This saddle joins a vertical slide's two guide blocks and belt to the tool plate that carries 2 kg, its centre of load 68 mm ahead of the rail seat, from which all heights count. The blocks, 27 wide and 45.4 long, lie 26 either side of the centreline with tops at 13 and M3 threads 3.5 deep on 20 x 20; the belt's jaw, 24 long, ends at 20 with M3 threads 8.5 up and down the travel and 1.5 off centre, and has a lug 7 wide that rises to 23.5 and a clamp screw beside it. Across the slide the jaw with its keeper reaches 5 from the centre on its threads' side and 12.2 on the other, where the clamp screw's head reaches 13.8; the belt's free run passes on the threads' side, up to 10.4 out. The tool plate's rear face is at 38, with M5 screws 44 either side and 17.5 up and down, and the saddle must reach it round a fixed cover 75 wide whose side edges are at 26, over body walls that end at 12 and are 92 apart outside; a sensor flag is screwed to its upper end by two M3 screws, 33 and 41 out on the clamp screw's side and at 21, and 400 are needed a year.

The route round the cover gives the section: a flat middle over the blocks and a cheek on each side that rises to the tool plate. It is constant along the travel, so I extrude it in 6063-T6, saw it to 60 mm and mill the seats and cheek faces.

The middle lies between 13 and 24. That clears the body walls by 1 mm and the cover's edges by 2 mm. The outer block screws lie under those edges, and their heads stand 1 mm out of the middle, so they pass with 1 mm. The cheeks start 39.5 mm from the centre, 2 mm outside the cover, and are 11.5 mm wide for the M5 threads.

Sinking the block screws 2 mm lets an M3 x 12 reach 3 mm into the blocks without bottoming.

A groove 25 mm wide takes the belt's jaw, and a 16 mm hole lets its lug and clamp screw through. One edge of the groove hangs 1.5 mm lower. The block of one rail is pushed against it, which sets the saddle parallel to the travel.

The part in build123d (millimetres):

```python
"""Z saddle, lying on its back: x runs up the travel, y across it, and z forward from the rail seat."""

import math
from typing import NamedTuple
from build123d import *

RAIL_Y = 26
BLOCK_TOP = 13
BLOCK_PITCH = 20
PITCH = 3
TEETH = 20
SADDLE_TOP, GROOVE_W, GROOVE_TOP, SADDLE_SINK = 24, 25, 20, 2
NIB_T, NIB_Z = 1.2, (11.5, 17)  # the saddle's edge that the block of one rail is pushed against
JAW_SCREWS = ((-8.5, -1.5), (8.5, -1.5))
LUG_WINDOW_Y = 7
LUG_WINDOW_D = 16
OVERRUN = 2  # from the end of the travel to the bumper
SENSOR_GAP = 14
FLAG_Z = 21
FLAG_YS = (33, 41)


class Slide(NamedTuple):
    """One axis: where its profile lies, and the places along it."""
    name: str
    plane: Plane
    ends: tuple
    idler: float
    belt: float
    middle: float
    travel: float
    pose: float
    saddle_l: float
    blocks: tuple
    rail_l: float
    home: int  # the end that has the sensor
    stepper: str = "Motor"

    @property
    def frame(self):
        return self.plane.location

    @property
    def carriage(self):
        return self.frame * Pos(self.pose, 0, 0)

    @property
    def motor(self):
        return self.idler + (self.belt - PITCH * TEETH) / 2

    @property
    def reach(self):
        return self.travel / 2 + OVERRUN + self.saddle_l / 2

    @property
    def sensor(self):
        return self.middle + self.home * (self.reach + SENSOR_GAP)

    @property
    def range(self):
        return [self.middle + side * (self.travel / 2 + OVERRUN) - self.pose for side in (-1, 1)]


HEAD_X, Z_SEAT_Y, Z_LOW, Z_BODY_L = -134, 323, 302, 282
Z = Slide("Z", Plane((HEAD_X, Z_SEAT_Y, Z_LOW), (0, 0, 1), (0, -1, 0)), (0, Z_BODY_L), 17, 531, 133, 100, 143, 60, (0,), 155, 1, "Brake motor")
Z_CHEEK, Z_CHEEK_TOP = (39.5, 51), 38
TOOL_SCREW_Y, TOOL_SCREW_XS = 44, (17.5, -17.5, -52.5, -87.5)  # the tool plate's rows; only the first two are screwed to the saddle
CORE = {3: 2.5, 4: 3.3, 5: 4.2, 6: 5}
CLEARANCE = {3: 3.4, 4: 4.5, 5: 5.5, 6: 6.6}
COUNTERBORE = {3: 6, 4: 8, 5: 9.5}
POINT = 118  # drill point
DOWN = (0, 0, -1)
PLUS_X = (1, 0, 0)
CUT = Mode.SUBTRACT


class Bore(NamedTuple):
    """A hole from its mouth along a direction; depth is that of the full diameter."""
    at: tuple
    along: tuple
    d: float
    depth: float
    kind: str = "through"  # or blind, flat, port, reamed, seat (reamed and blind)
    thread: float = 0
    thread_depth: float = 0
    head: float = 0  # counterbore or countersink
    sink: float = 0  # depth of a counterbore


def plain(d, points, along, depth, kind="through"):
    return [Bore(at, along, d, depth, kind) for at in points]


def counterbored(size, points, along, depth, sink):
    return [Bore(at, along, CLEARANCE[size], depth, head=COUNTERBORE[size], sink=sink) for at in points]


def tapped_blind(size, points, along, depth):
    return [Bore(at, along, CORE[size], depth + 2 * (size - CORE[size]), "blind", size, depth) for at in points]


def mouth(hole, depth=0):
    return Plane(Vector(hole.at) + Vector(hole.along) * depth, z_dir=-Vector(hole.along)).location


def drill(*tables):
    """Cuts holes into the part that is being built."""
    alike = {}
    for hole in (hole for table in tables for hole in table):
        alike.setdefault(hole[2:], []).append(hole)
    for holes in alike.values():
        h = holes[0]
        r = (h.thread or h.d) / 2
        wall = [(h.head / 2, 0), (h.head / 2, -h.sink), (r, -h.sink)] if h.sink else [(h.head / 2, 0), (r, r - h.head / 2)] if h.head else [(r, 0)]
        if h.thread and h.thread_depth < h.depth:
            wall += [(r, -h.thread_depth), (h.d / 2, -h.thread_depth), (h.d / 2, -h.depth)]
        else:
            wall += [(r, -h.depth)]
        point = h.d / 2 / math.tan(math.radians(POINT / 2)) if h.kind in ("blind", "seat") else 0
        tool = turned((0, 0), *wall, (0, -h.depth - point))
        with Locations(*map(mouth, holes)):
            add(tool, mode=CUT)


def turned(*points):
    """A solid of revolution about z from its half section."""
    with BuildPart() as body:
        with BuildSketch(Plane.XZ):
            outline(*points)
        revolve(axis=Axis.Z)
    return body.part


def outline(*points, mode=Mode.ADD):
    area = sum(a[0] * b[1] - a[1] * b[0] for a, b in zip(points, points[1:] + points[:1]))
    Polygon(*(points if area > 0 else points[::-1]), align=None, mode=mode)


def symmetric(*half, mode=Mode.ADD):
    outline(*half, *[(-x, y) for x, y in half[::-1] if x], mode=mode)


def rect(x0, x1, y0, y1, r=0, mode=Mode.ADD):
    with Locations(((x0 + x1) / 2, (y0 + y1) / 2)):
        if r:
            RectangleRounded(abs(x1 - x0), abs(y1 - y0), r, mode=mode)
        else:
            Rectangle(abs(x1 - x0), abs(y1 - y0), mode=mode)


def grid(pitch, x=0, y=0):
    return [(x + i * pitch[0] / 2, y + j * pitch[1] / 2) for i in (-1, 1) for j in (-1, 1)]


def at_height(points, z):
    return [(x, y, z) for x, y in points]


def profile(section, ends):
    """An extrusion along x, from its section in y and z."""
    extrude(Plane.YZ.offset(ends[0]) * section, amount=ends[1] - ends[0], dir=PLUS_X)


def centred(length):
    return -length / 2, length / 2


def block_holes(a):
    return counterbored(3, [(x, y, SADDLE_TOP) for k in a.blocks for side in (-1, 1) for x, y in grid((BLOCK_PITCH, BLOCK_PITCH), k, side * RAIL_Y)], DOWN, SADDLE_TOP - BLOCK_TOP, SADDLE_SINK)


SADDLE_JAW_HOLES = counterbored(3, at_height(JAW_SCREWS, SADDLE_TOP), DOWN, SADDLE_TOP - GROOVE_TOP, SADDLE_SINK)
SADDLE_MIDDLE = ((0, GROOVE_TOP), (GROOVE_W / 2, GROOVE_TOP), (GROOVE_W / 2, BLOCK_TOP))


def saddle_nib():  # added to the section that is being drawn
    rect(-GROOVE_W / 2, NIB_T - GROOVE_W / 2, *NIB_Z)


def saddle_holes(a):
    return (block_holes(a) + SADDLE_JAW_HOLES + plain(LUG_WINDOW_D, [(0, LUG_WINDOW_Y, SADDLE_TOP)], DOWN, SADDLE_TOP - BLOCK_TOP)
            + tapped_blind(3, [(a.home * a.saddle_l / 2, a.home * y, FLAG_Z) for y in FLAG_YS], (-a.home, 0, 0), 7.5))


def z_saddle_section():
    with BuildSketch() as section:
        symmetric(*SADDLE_MIDDLE, (Z_CHEEK[1], BLOCK_TOP), (Z_CHEEK[1], Z_CHEEK_TOP), (Z_CHEEK[0], Z_CHEEK_TOP), (Z_CHEEK[0], SADDLE_TOP), (0, SADDLE_TOP))
        saddle_nib()
    return section.sketch


Z_SADDLE_HOLES = saddle_holes(Z) + tapped_blind(5, [(x, y, Z_CHEEK_TOP) for x in TOOL_SCREW_XS[:2] for y in (-TOOL_SCREW_Y, TOOL_SCREW_Y)], DOWN, 9.5)

with BuildPart() as saddle:
    profile(z_saddle_section(), centred(Z.saddle_l))
    drill(Z_SADDLE_HOLES)

result = saddle.part
```
